Two supports carry the battery housing of an underwater vehicle between its lower rails. Twenty a year; one design for both ends, please.

Everything is measured from the housing's axis. The rails' tops lie 110 mm below it, with their M5 slots 123 mm to either side; the rails are 20 mm wide. The housing is 140 mm in diameter over a length of 120, between end collars of 152.4. Each support sits next to one collar and must stop it. A steel strap, 14 mm wide, comes over the top and is held by an M4 screw on each side, 80 mm out and 29 below the axis.

On one side cables run lengthwise over the rail, from 18 mm above it and 116 mm out. Leave them free. The housing weighs 3.5 kg; count on 2 g in any direction. Fresh and salt water.

Each support is a bridge from rail to rail with a saddle of 70 mm radius, as wide as the 14 mm strap. The housing's 69 N at 2 g are a light load, so I save material instead: one side is hollowed 10 mm deep, down to a 4 mm web. Sintered nylon prints that without supports or a mould.

The rim left round the saddle is 7.2 mm thick, and a collar stands 6.2 mm proud. So a collar can bear on the hollow side as well as on the solid one, and one design serves both ends.

The feet are 13 mm thick with 5.5 mm holes over the slots. With its screw head a foot stays under 16 mm, below the cables. Above it the flank steps in to about 110 mm from the axis, clear of them.

Shoulders 29 mm below the axis carry the strap's ends. Each has a 5 mm hole, 12 deep, for a brass M4 insert, as the strap comes off for service.

The model, in CadQuery:

```python
"""Hull cradle. The origin is on the housing's axis, at mid-thickness; x runs across to the rails (RAIL_Y), y up (SHOULDER_Z), z along the housing."""

import cadquery as cq

RAIL = 20
RAIL_Y = 123
OUTER_Y = RAIL_Y + RAIL / 2
CLEAR = {3: 3.4, 4: 4.5, 5: 5.5, 6: 6.6, 8: 9}
INSERT_L = {3: 6, 4: 8}
PLATE_T = 13
HULL_OD = 152.4
WAIST_D = 140
CRADLE_T, SHOULDER_Z, STRAP_SCREW_Y = 14, -29, 80
CRADLE = ((OUTER_Y, -110), (OUTER_Y, -97), (112, -97, 4), (108, -76, 10), (99, -60, 10), (99, SHOULDER_Z, 2))
SIDES = (-1, 1)


def outline(corners):
    """A plate, CRADLE_T thick, whose corners are (x, y) or (x, y, radius)."""
    plate = (
        cq.Workplane("XY", origin=(0, 0, -CRADLE_T / 2))
        .polyline([c[:2] for c in corners])
        .close()
        .extrude(CRADLE_T)
    )
    for x, y, radius in (c for c in corners if len(c) > 2):
        plate = plate.edges(cq.selectors.NearestToPointSelector((x, y, 0))).fillet(radius)
    return plate


foot = CRADLE[0][1]
half = [(92, foot + 12, 12), (104, foot), *CRADLE]
cradle = outline([*half, *[(-c[0], *c[1:]) for c in half[::-1]]]).cut(
    cq.Workplane("XY").circle(WAIST_D / 2).extrude(CRADLE_T, both=True)
)

# hollow in the +z face
hollow = (
    cq.Workplane("XY", origin=(0, 0, CRADLE_T / 2))
    .center(0, (foot + SHOULDER_Z) / 2)
    .rect(2 * 92, SHOULDER_Z - foot - 2 * 19)
    .extrude(4 - CRADLE_T)
    .edges("|Z")
    .fillet(4)
    .cut(cq.Workplane("XY").circle(HULL_OD / 2 + 1).extrude(CRADLE_T, both=True))
)
cradle = cradle.cut(hollow)

cradle = (
    cradle.copyWorkplane(cq.Workplane("ZX", origin=(0, foot + PLATE_T, 0)))
    .pushPoints([(0, side * RAIL_Y) for side in SIDES])
    .hole(CLEAR[5])
)
cradle = (
    cradle.copyWorkplane(cq.Workplane("ZX", origin=(0, SHOULDER_Z, 0)))
    .pushPoints([(0, side * STRAP_SCREW_Y) for side in SIDES])
    .hole(5, INSERT_L[4] + 4)
)

result = cradle
```
